Job: collect the drive of three planet gears and bring it out of a gearbox. z = 0 is the machine's mounting face, plus is outward.

- Outside: 14 g6, 30 long, tip at z = 35, with a 5 x 5 x 20 key and an M5 centre thread.
- Bearings: two inner rings, 17 bore, 10 wide, at z = -18.94 and -7.56 (rear faces). A 0.5 mm shim lies behind the rear ring, and a 1.38 mm spacer between the two. Both must be held endways.
- Planets: 15.6 mm over the tips, 14 wide, at z = -38.4 to -24.4, on 6.32 mm pins at 14.4 mm radius. A 12 mm washer, 0.5 thick, and 0.1 mm of play at each end.
- A 15.6 mm sun enters on the axis up to z = -24.05. A stop with a 4 mm stem and a 1 mm head faces it, 0.25 mm off.
- Ring gear tips: 42.2 mm. A neighbour turns behind z = -42.3.
- 60 Nm, 240 N sideways at z = 20, 220 N thrust.
- 1,500 a year.

Each pin takes 60,000/(3 x 14.4) = 1,390 N at worst. Held at one end, it would lean its planet by some 0.035 mm across the width. So the shaft ends in a cage with a cheek on each side of the planets, 3 and 3.8 mm thick, and the pins' bending stays below about 165 MPa.

Cage and shaft are one piece of 42CrMo4 bar at about 30 HRC, with no joint to slip. The cage is 41 mm across, 0.6 mm clear of the ring's teeth. Three milled windows, 20 x 15.2 mm with 3.5 mm corners, let the planets in from the side, and a 17 mm bore lets in the sun.

A 21 mm shoulder and a circlip groove hold the bearings. The journals are ground first; the pin holes are then reamed through both cheeks in line, within 0.02 mm. The keyway is 3 mm deep and slightly tight, so the key stays put.

CAD program (FreeCAD, mm):

```python
"""Output shaft. Shaft and planet cage in one piece; both cheeks carry the pins.

Here z = 0 is the cage's rear face, 42 mm behind the machine's mounting face; plus is outward.
"""

import math

import FreeCAD as App
import Part
from FreeCAD import Vector

EDGE = 0.3  # usual chamfer
JOURNAL_GRIP = 0.005
PIN_GRIP = 0.02
FLOAT, CARRIER_FLOAT = 0.1, 0.25  # end play on each side of a planet, and of the sun
RELIEF_W, RELIEF = 1, 0.4  # grinding relief at a shoulder: width, and what it takes off the diameter
OUT_BORE, OUT_W = 17, 10  # 6003-2RS
OUT_SHAFT_CLIP = dict(groove=16.2, t=1, back=2.3, lug=3.8, hole=1.7, gap=3.3)  # DIN 471 17 x 1
OUT_BORE_CLIP = dict(groove=37, t=1.5, back=3.4, lug=5.4, hole=2.5, gap=6.8)  # DIN 472 35 x 1.5
CLIP_PLAY = 0.1  # a groove is this much wider than its circlip
M5 = dict(d=5, pitch=0.8, mouth=8, thread=12.5, drilled=17)  # DIN 332 D centre hole
SHIM_T = 0.5
MODULE = 0.6
RING_TEETH, PLANETS = 72, 3
SUN2_TEETH = 24
PLANET2_TEETH = (RING_TEETH - SUN2_TEETH) // 2
ORBIT2 = MODULE * (SUN2_TEETH + PLANET2_TEETH) / 2
PLANET1_W = 6
PLANET2_W = 14
SUN2_W = 18.5
PIN_HOLE = 6.3  # the 6.32 mm pins are pressed in
WASHER_T = 0.5
PIN_HEAD_T = 1
CARRIER_T = 5
MOUTH = 0.2
THRUST_T = 0.5
THRUST_RECESS = 1
BUTTON_T = 1
BUTTON_STEM_D = 4
BUTTON_HOLE_L = 6
ADAPTER_H, COVER_H, RING_H, HOUSING_H = 22, 16, 37.5, 20
SPIGOT_H = 2
SHAFT_D, SHAFT_L, SHAFT_OUT, SHAFT_CHAMFER, SHAFT_FILLET = 13.99, 30, 35, 0.8, 0.5
KEY_W, KEY_L, KEY_FROM_TIP, KEYWAY_DEPTH = 5, 20, 3, 3
KEYWAY_W = KEY_W - PIN_GRIP
CAGE_D, CAGE_H, CAGE_BORE, CHEEK_T = 41, 22, 17, 3
SHOULDER_D, CAGE_GAP = 21, 1  # gap: from the cage to the rear bearing
SPACER_T = 1.38
WINDOW_W, WINDOW_R, WINDOW_FLOOR = 20, 3.5, 4
WINDOW_H = PLANET2_W + 2 * (WASHER_T + FLOAT)
PLANET_ANGLES = range(0, 360, 360 // PLANETS)
RING_Z = ADAPTER_H + COVER_H
HOUSING_Z = RING_Z + RING_H
FACE_Z = HOUSING_Z + HOUSING_H
THRUST_Z = RING_Z + SPIGOT_H - THRUST_RECESS
PIN1_Z = THRUST_Z + THRUST_T + CARRIER_FLOAT + PIN_HEAD_T
PLANET1_Z = PIN1_Z + FLOAT + WASHER_T
CARRIER_Z = PLANET1_Z + PLANET1_W + WASHER_T + FLOAT
SUN2_Z = CARRIER_Z + CARRIER_T
CAGE_Z = HOUSING_Z - CAGE_H
OUT_BEARING_ZS = [HOUSING_Z + CAGE_GAP + k * (OUT_W + OUT_BORE_CLIP["t"]) for k in (0, 1)]
SPACER_Z = OUT_BEARING_ZS[1] - (OUT_BORE_CLIP["t"] + SPACER_T) / 2
INNER_RING_ZS = [SPACER_Z - OUT_W, SPACER_Z + SPACER_T]
SHIM_Z, SHAFT_CLIP_Z = INNER_RING_ZS[0] - SHIM_T, INNER_RING_ZS[1] + OUT_W
SHAFT_TIP = FACE_Z + SHAFT_OUT - CAGE_Z
SHAFT_STEP, SHAFT_SHOULDER, SHAFT_GROOVE = SHAFT_TIP - SHAFT_L, SHIM_Z - CAGE_Z, SHAFT_CLIP_Z - CLIP_PLAY - CAGE_Z
KEY_MIDDLE = SHAFT_TIP - KEY_FROM_TIP - KEY_L / 2
CAGE_FLOOR = SUN2_Z + SUN2_W + CARRIER_FLOAT + BUTTON_T - CAGE_Z
ORIGIN, AXIS = Vector(0, 0, 0), Vector(0, 0, 1)


def half_section(*corners):
    """Face of a turned piece. A corner is (diameter, z) or (diameter, z, chamfer)."""
    points = [Vector(d / 2, 0, z) for d, z, *_ in corners]
    outline = []
    for i, (point, corner) in enumerate(zip(points, corners)):
        if len(corner) == 3:
            for neighbour in (points[i - 1], points[(i + 1) % len(points)]):
                outline.append(point + (neighbour - point).normalize() * corner[2])
        else:
            outline.append(point)
    return Part.Face(Part.makePolygon(outline + outline[:1]))


def groove(seat_d, z, clip):
    """Corners of a circlip's groove, from z upward."""
    top = z + clip["t"] + CLIP_PLAY
    return (seat_d, z), (clip["groove"], z), (clip["groove"], top), (seat_d, top)


def tapped_hole(size, z):
    """Centre hole going down from z, with its 60 degree mouth."""
    core = size["d"] - size["pitch"]
    mouth_depth = (size["mouth"] - size["d"]) / 2 / math.tan(math.radians(30))
    return half_section(
        (0, z), (size["mouth"], z), (size["d"], z - mouth_depth), (size["d"], z - size["thread"]),
        (core, z - size["thread"]), (core, z - size["drilled"]), (0, z - size["drilled"])).revolve(ORIGIN, AXIS, 360)


seat = OUT_BORE + JOURNAL_GRIP
shaft = half_section(
    (0, CAGE_FLOOR), (CAGE_BORE, CAGE_FLOOR), (CAGE_BORE, 0, EDGE), (CAGE_D, 0, EDGE), (CAGE_D, CAGE_H, EDGE),
    (SHOULDER_D, CAGE_H), (SHOULDER_D, SHAFT_SHOULDER), (seat - RELIEF, SHAFT_SHOULDER),
    (seat - RELIEF, SHAFT_SHOULDER + RELIEF_W), (seat, SHAFT_SHOULDER + RELIEF_W),
    *groove(seat, SHAFT_GROOVE, OUT_SHAFT_CLIP), (seat, SHAFT_STEP, EDGE),
    (SHAFT_D, SHAFT_STEP), (SHAFT_D, SHAFT_TIP, SHAFT_CHAMFER), (0, SHAFT_TIP)).revolve(ORIGIN, AXIS, 360)
shaft = shaft.makeFillet(SHAFT_FILLET, [
    e for e in shaft.Edges
    if isinstance(e.Curve, Part.Circle)
    and abs(e.Curve.Center.z - SHAFT_STEP) < 1e-4
    and abs(e.Curve.Radius - SHAFT_D / 2) < 1e-4])

pin_hole = half_section(
    (0, 0), (PIN_HOLE + 2 * MOUTH, 0), (PIN_HOLE, MOUTH),
    (PIN_HOLE, CAGE_H + 1), (0, CAGE_H + 1)).revolve(ORIGIN, AXIS, 360)
pin_hole.translate(Vector(ORBIT2, 0, 0))
window = Part.makeBox(CAGE_D / 2, WINDOW_W, WINDOW_H, Vector(WINDOW_FLOOR, -WINDOW_W / 2, CHEEK_T))
window = window.makeFillet(WINDOW_R, [e for e in window.Edges if e.BoundBox.XLength > 1])
for angle in PLANET_ANGLES:
    shaft = shaft.cut(pin_hole.rotated(ORIGIN, AXIS, angle))
for angle in PLANET_ANGLES:
    shaft = shaft.cut(window.rotated(ORIGIN, AXIS, angle))

x, r = SHAFT_D / 2 - KEYWAY_DEPTH, KEYWAY_W / 2
low, high = KEY_MIDDLE - KEY_L / 2 + r, KEY_MIDDLE + KEY_L / 2 - r
keyway = Part.Wire([
    Part.Arc(Vector(x, -r, low), Vector(x, 0, low - r), Vector(x, r, low)).toShape(),
    Part.LineSegment(Vector(x, r, low), Vector(x, r, high)).toShape(),
    Part.Arc(Vector(x, r, high), Vector(x, 0, high + r), Vector(x, -r, high)).toShape(),
    Part.LineSegment(Vector(x, -r, high), Vector(x, -r, low)).toShape()])
shaft = shaft.cut(Part.Face(keyway).extrude(Vector(KEY_W, 0, 0)))

shaft = shaft.cut(tapped_hole(M5, SHAFT_TIP))
shaft = shaft.cut(Part.makeCylinder(BUTTON_STEM_D / 2, BUTTON_HOLE_L, Vector(0, 0, CAGE_FLOOR)))

result = shaft
Part.show(result)
```
